A boat's acetal fin, 6 mm thick with a 14.2 mm hole, swings by hand on this part, which also keeps a stack of parts pressed together. From a flat steel plate inward the stack is: a disc spring of 14.2 mm bore that must be held at 1.05 mm height, where it pushes with 740 N; a 0.5 mm washer; and the fin. An M5 screw, fitted with thread lock, stands 5.6 mm out of the plate on the pivot's axis. The hull's side is 3.4 mm beyond the fin and slides past as the pivot is moved. The joint is wet and sandy, and must not need setting by feel. Yearly need: 80.

The spring's height must not depend on how hard someone tightens, so the part's own length sets it. The journal is 1.05 + 0.5 + 6 = 7.55 mm long and jams against the steel plate, which leaves the spring at its working height every time. Its diameter is 14 mm, for 0.2 mm of play in the fin.

The head is 28 mm across. It spreads 740 N over about 448 mm² of plastic, or 1.7 MPa, which is low enough for a load that never goes away. At 2 mm thick it leaves 1.4 mm to the hull's side. That is too thin for spanner flats, so two 2.5 mm holes, 19 mm apart, take a pin spanner.

The M5 thread runs right through, so the screw cannot bottom before the journal seats. At a friction of 0.2 the swinging fin drags on the head with 740 N x 0.2 x 10.9 mm = 1.6 N·m, and one turn back would free the spring. The screw's thread lock must therefore wet the nut's thread too. I turn it from 316 stainless bar in one chucking, which keeps head and journal square, and part it off.

CAD program (OpenSCAD, mm):

```openscad
// Pivot nut. It jams against the steel plate, so the journal's length alone sets the disc spring. z = 0 lies on the plate, and the head is at -z.

$fn = 96;
eps = 0.01;

FIN_T = 6;
PIVOT_D = 14;
PIVOT_HEAD = [28, 2];
// holes in the head for a pin spanner: diameter and distance apart
SPANNER_D = 2.5;
SPANNER_SPAN = 19;
DISC_H = 1.05;
SHIM_T = 0.5;
FIN_GAP = DISC_H + SHIM_T;

PIVOT_L = FIN_GAP + FIN_T + PIVOT_HEAD[1];
PIVOT_OUTSIDE = [
    [PIVOT_D / 2 - 0.3, 0],
    [PIVOT_D / 2, -0.3],
    [PIVOT_D / 2, PIVOT_HEAD[1] - PIVOT_L],
    [PIVOT_HEAD[0] / 2, PIVOT_HEAD[1] - PIVOT_L],
    [PIVOT_HEAD[0] / 2, -PIVOT_L]
];

module hole(r) {
    translate([0, 0, -PIVOT_L - eps])
        cylinder(r = r, h = PIVOT_L + 2 * eps);
}

difference() {
    rotate_extrude()
        polygon(concat([[0, 0]], PIVOT_OUTSIDE, [[0, -PIVOT_L]]));
    hole(2.5);
    for (x = [-SPANNER_SPAN / 2, SPANNER_SPAN / 2])
        translate([x, 0, 0])
            hole(SPANNER_D / 2);
}
```
